Between a robot arm and the column under it there must be a joint piece, because their screw patterns don't match. The datum is the arm's vertical shoulder axis, with x pointing forward.

- Above: the arm's foot, 140 mm square, with four 9 mm holes on a 120 mm square and 6 mm pin holes at (0, ±60). Behind the foot the base runs on to x = −145, 103 mm wide, hollow and open underneath. It should be closed from below.
- Below: a solid column, 114.3 mm square, with M8 threads on an 80 mm square, 18 mm deep, and 6 mm pin holes at (0, ±48), 10.8 mm deep.
- The arm twists with 74 N m and tips with about 70 N m.
- An arm taken off for repair must come back to the same place.
- Quantity: ten a year.

The arm's screws stand on a 120 mm square and the column is only 114.3 mm wide, so they can't go into the column itself. A 12.7 mm plate of 6061 carries them instead. It is laser-cut to 215 x 140 mm, then drilled, reamed and tapped in a vise, and anodised. It runs back to x = −145, where it closes the hollow base.

Four M8 threads go right through for the arm. Four 9 mm holes on the 80 mm square take the column's screws. Their heads sink 8.5 mm into 15 mm counterbores, so the foot lies flat over them, and 4.2 mm of plate stays under each head.

Four holes reamed to 5.98 mm hold pressed 6 mm pins: two stand up into the foot, two down into the column. If the column's pair took the whole twist, each would carry 74 / 0.096 = 770 N. One pin of each pair is round and the other a diamond pin, cut back to about 19.4 mm² where it stands out. That makes 27 MPa in shear in the round pin and 40 MPa in the diamond pin.

CAD program (CadQuery, mm):

```python
"""Pedestal saddle."""

import cadquery as cq

CLEAR = {3: 3.4, 4: 4.5, 5: 5.5, 6: 6.6, 8: 9}  # ISO 273 medium
SINK = {3: 6.5, 4: 8, 5: 10, 6: 11, 8: 15}  # counterbores for ISO 4762
DOWEL_D = 6
PRESS = 0.02
PEDESTAL_T = 12.7
COLUMN_SCREWS = [(x, y) for x in (-40, 40) for y in (-40, 40)]
COLUMN_DOWELS, FOOT_DOWELS = ([(0, -y), (0, y)] for y in (48, 60))  # each pair is a round and a diamond pin
FOOT_W = 140
FOOT_HOLES = 120
FOOT_BOLTS = [(x, y) for x in (-FOOT_HOLES / 2, FOOT_HOLES / 2) for y in (-FOOT_HOLES / 2, FOOT_HOLES / 2)]
BASE_REAR = -145

x0 = BASE_REAR
x1 = FOOT_W / 2
y0 = -FOOT_W / 2
y1 = FOOT_W / 2
t = PEDESTAL_T
r = 4

sheet = (
    cq.Workplane("XY")
    .box(x1 - x0, y1 - y0, t, centered=False)
    .translate((x0, y0, 0))
    .edges("|Z")
    .fillet(r)
)

# Threads are plain, at the major diameter.
result = (
    sheet.faces(">Z")
    .workplane(origin=(0, 0, 0))
    .pushPoints(FOOT_BOLTS)
    .hole(8)
    .pushPoints(COLUMN_SCREWS)
    .cboreHole(CLEAR[8], SINK[8], 8.5)
    .pushPoints(COLUMN_DOWELS + FOOT_DOWELS)
    .hole(DOWEL_D - PRESS)
)
```
